A gas spring holds up the engine hood of a concrete screed. This part fixes the spring's upper end to the hood.

- The hood is 2.28 mm aluminium sheet. Its inner face is flat here and lies 35 mm from the spring's pin.
- The spring pushes toward the sheet with 200 N. Its line leans rearward from the sheet's normal, by 21° with the hood shut and 25° with it open.
- The spring's eye is 12 mm wide. It turns on an 8 mm shoulder screw with an M6 thread, put in from the machine's middle.
- On the outer side, the hood's corner starts to curve 22 mm from the eye's side face.
- The hood is painted after this part is on. Outdoors, wet.
- 150 a year, one per hood.

The load is small, but it comes into thin sheet, so its direction matters more than the part's strength. A line from the pin along the spring's push meets the sheet 13 to 17 mm behind the pin. I put the foot there: it is 46 mm long and reaches from 35 mm behind the pin to 11 mm ahead of it. The weld is then pressed on and hardly bent in the plate's plane.

The lug is cut by laser from 9.53 mm 6061-T6 and welded to the aluminium hood. The thickness gives the M6 thread its length without a nut behind, where the hood's corner leaves little room. It also takes the sideways moment: 200 N × 10.8 mm = 2.2 N m, about 3 MPa at the foot.

Round the thread the outline has a 12 mm radius, and straight sides run from there to the foot.

CAD program (CadQuery, mm):

```python
"""Hood stay lug, drawn at its place in the machine's side view: y runs rearward, z up.

The spring's pin is at y = -320, z = 990; the face beside the spring's eye is x = 0, and x runs outward.
"""

import math
import cadquery as cq

X = cq.Vector(1, 0, 0)

GA13 = 2.28
LUG = 9.53
HOOD_LINE = [(843, 1073), (-170, 1073), (-350, 1020), (-503, 880), (-503, 644)]
STAY_HIGH = (-320, 990)


def tangent_point(point, centre, radius, side):
    """Where a line from point touches a circle; side is 1 or -1, counterclockwise or clockwise of the point."""
    a, b = point[0] - centre[0], point[1] - centre[1]
    angle = math.atan2(b, a) + side * math.acos(radius / math.hypot(a, b))
    return (centre[0] + radius * math.cos(angle), centre[1] + radius * math.sin(angle))


def hood_facet(i, inset=0):
    """The plane of a facet of the hood, inset under its skin: x across, y toward the operator from its rear corner, z outward."""
    rear, front = cq.Vector(0, *HOOD_LINE[i]), cq.Vector(0, *HOOD_LINE[i + 1])
    out = X.cross(rear - front).normalized()
    return cq.Plane(rear - out * inset, X, out)


def stay_lug(eye, rear, front):
    """Carries one end of the hood's gas spring."""
    return (
        cq.Workplane("YZ")
        .moveTo(*rear)
        .lineTo(*front)
        .lineTo(*tangent_point(front, eye, 12, 1))
        .threePointArc((eye[0], eye[1] - 12), tangent_point(rear, eye, 12, -1))
        .close()
        .moveTo(*eye)
        .circle(6 / 2)
        .extrude(LUG)
    )


foot = [hood_facet(1, GA13).toWorldCoords((0, y, 0)) for y in (-132, -178)]

result = stay_lug(STAY_HIGH, *[(point.y, point.z) for point in foot])
```
